A servo motor is bolted to its machine by this end plate, which also carries the front shaft bearing. Heights are from the face on the motor body, toward the machine.

Requirements:
- Machine side: mounting face at 10 mm, 60 mm square; pilot 50 h7, 3 high; four M5 screws on a 70 mm circle, with heads on the motor side.
- Body side: centre in a 53 mm register at least 2 mm deep. Four M3 screws arrive at (±15.4, ±24.6) and end at 8.5 mm.
- Bearing: 35 mm outside, 11 wide, from -2 to 9 mm. It must slide under a 98 N spring washer that works at 2 mm height.
- A 14 mm shaft turns through the plate.
- Load: 317 N radially at the bearing.
- The body has R8 recesses at its corners, centred on (±27, ±27), for the M5 heads.
- Yearly need: 20,000.

Ribs, pockets and ears at 20,000 a year suit pressure die-casting in A380. Only the working faces and the screw holes are machined. The spigot and bearing seat are turned in one chucking so that they share an axis; the pilot and mounting face follow in a second.

The seat is 35.02 mm, so the ring can slide under its spring. It is 13 mm deep: 11 for the bearing and 2 for the washer. The pressure is only 317 / (35 x 11) = 0.8 MPa. The shaft hole is 15 mm, which leaves 0.5 mm all round.

A ring of pockets 10.5 mm deep, split by four ribs, leaves 3 mm round the seat and avoids a thick lump of metal. The four ears are 7.5 mm thick, with the corner recesses carried on up to them. The M3 threads run right through. Cast lead-ins take the first 3 mm, so each screw holds over about 5 mm.

The part in build123d (millimetres):

```python
"""Front flange. z = 0 is the face that sits on the frame."""

from math import cos, radians, sin, tan
from build123d import *

COVER_H = 31.7
GASKET_GAP = 0.8
BRACKET_PLATE = 3.5
FRAME_L = 80
FLANGE_H = 10
FRAME_Z = COVER_H + GASKET_GAP + BRACKET_PLATE
FLANGE_Z = FRAME_Z + FRAME_L
SIDE = 59
FLAT = 38
RECESS_R = 8
DRAFT = 1
CORE_DRAFT, CAST_R = 3, 0.8  # cored pockets of the castings
LEAD_IN = 0.3
SEAT_LEAD_IN = 0.5
SLIP = 0.02  # play of a spigot in its register
BODY_SCREW_X, BODY_SCREW_Y = 15.4, 24.6
BODY_SCREWS = [(i * BODY_SCREW_X, j * BODY_SCREW_Y) for i, j in ((1, 1), (-1, 1), (-1, -1), (1, -1))]
FLANGE_SIDE, EAR_T, EAR_R = 60, 7.5, 3
PILOT_D, PILOT_H = 50, 3
MOUNT_PCD, MOUNT_HOLE = 70, 5.8
SHAFT_HOLE = 15
SPIGOT_H = 2
FLANGE_POCKETS = (20.5, 24.5, 10.5, 4, 3)  # inner and outer radius, depth, number and width of the ribs
LOBE_CORE_D, LOBE_CORE_DEPTH, BOLT_LEAD_DEPTH = 3.6, 7, 3  # cored holes in the thick corners
WAVE_GAP = 2  # working height of the wave washer
FRONT_REGISTER = 53
FRONT_BEARING = (15, 35, 11, 21.4)  # 6202
FRONT_BEARING_Z = FLANGE_Z - SPIGOT_H
FRONT_BEARING_TOP = FRONT_BEARING_Z + FRONT_BEARING[2]


def polar(radius, angle):
    return radius * cos(radians(angle)), radius * sin(radians(angle))


def lean(height, angle=DRAFT):
    return height * tan(radians(angle))


MOUNT_HOLES = [polar(MOUNT_PCD / 2, 45 + 90 * k) for k in range(4)]
ON_FLOOR = (Align.CENTER, Align.CENTER, Align.MIN)


def half_section(points):
    """A profile of (radius, height) points, to be revolved about z."""
    with BuildSketch(Plane.XZ) as sketch:
        with BuildLine():
            Polyline(*points, close=True)
        make_face()
    return sketch.sketch


def pockets(inner, outer, depth, ribs, rib_width, stock=0.0):
    """The cores of a ring of pockets between radial ribs; they rise from z = 0, or from below it by the stock."""
    with BuildPart() as cores:
        with BuildSketch() as sketch:
            Circle(outer)
            Circle(inner, mode=Mode.SUBTRACT)
            with PolarLocations((inner + outer) / 2, ribs):
                Rectangle(outer - inner + 2, rib_width, mode=Mode.SUBTRACT)
            fillet(sketch.vertices(), 2 * CAST_R)
        extrude(amount=depth, taper=CORE_DRAFT)
        fillet(cores.edges().group_by(Axis.Z)[-1], CAST_R)
        if stock:
            extrude(sketch.sketch, amount=-stock, taper=-CORE_DRAFT)
    return cores.part


def core_pin(d, depth):
    with BuildPart() as pin:
        Cone(d / 2, d / 2 - lean(depth, CORE_DRAFT), depth, align=ON_FLOOR)
        fillet(pin.edges().group_by(Axis.Z)[-1], CAST_R)
    return pin.part


FRONT_SEAT_D, FRONT_SEAT_Z = FRONT_BEARING[1] + SLIP, FRONT_BEARING_TOP + WAVE_GAP - FLANGE_Z
FLANGE_TOP = FLANGE_H + PILOT_H
FRONT_SPIGOT_D = FRONT_REGISTER - SLIP


def flange_plate(stock=0.0):
    """The square plate with its four ears, and the given machining stock on both faces."""
    with BuildPart() as plate:
        with BuildSketch(Plane.XY.offset(FLANGE_H + stock)):
            RectangleRounded(FLANGE_SIDE + 2 * lean(stock), FLANGE_SIDE + 2 * lean(stock), EAR_R + lean(stock))
        extrude(amount=-FLANGE_H - 2 * stock, taper=DRAFT)
        with BuildSketch(Plane.XY.offset(FLANGE_H - EAR_T)):  # the body's corner recesses run on up to the ears
            with GridLocations(FLAT + SIDE / 2, FLAT + SIDE / 2, 2, 2):
                RectangleRounded(SIDE / 2, SIDE / 2, RECESS_R)
        extrude(amount=-EAR_T, taper=-DRAFT, mode=Mode.SUBTRACT)
        for places, depth in ((BODY_SCREWS, BOLT_LEAD_DEPTH), ([(y, x) for x, y in BODY_SCREWS], LOBE_CORE_DEPTH)):
            with Locations(*[(x, y, -stock) for x, y in places]):
                add(core_pin(LOBE_CORE_D + 2 * lean(stock, CORE_DRAFT), depth + stock), mode=Mode.SUBTRACT)
    return plate.part


with BuildPart() as flange:
    add(flange_plate())
    with Locations((0, 0, FLANGE_H)):
        Cylinder(PILOT_D / 2, PILOT_H, align=ON_FLOOR)
    chamfer(flange.edges().group_by(Axis.Z)[-1], SEAT_LEAD_IN)
    with Locations((0, 0, -SPIGOT_H)):
        Cylinder(FRONT_SPIGOT_D / 2, SPIGOT_H, align=ON_FLOOR)
    chamfer(flange.edges().group_by(Axis.Z)[0], SEAT_LEAD_IN)
    seat, hole = FRONT_SEAT_D / 2, SHAFT_HOLE / 2
    revolve(half_section([(0, -SPIGOT_H), (seat + SEAT_LEAD_IN, -SPIGOT_H), (seat, SEAT_LEAD_IN - SPIGOT_H), (seat, FRONT_SEAT_Z),
                          (hole, FRONT_SEAT_Z), (hole, FLANGE_TOP), (0, FLANGE_TOP)]), Axis.Z, mode=Mode.SUBTRACT)
    with Locations((0, 0, -SPIGOT_H)):
        add(pockets(*FLANGE_POCKETS), mode=Mode.SUBTRACT)
    with Locations(*MOUNT_HOLES):
        Hole(MOUNT_HOLE / 2)
    with Locations(*[(x, y, FLANGE_H) for x, y in BODY_SCREWS]):
        CounterSinkHole(3 / 2, 3 / 2 + LEAD_IN, counter_sink_angle=90)

result = flange.part
```
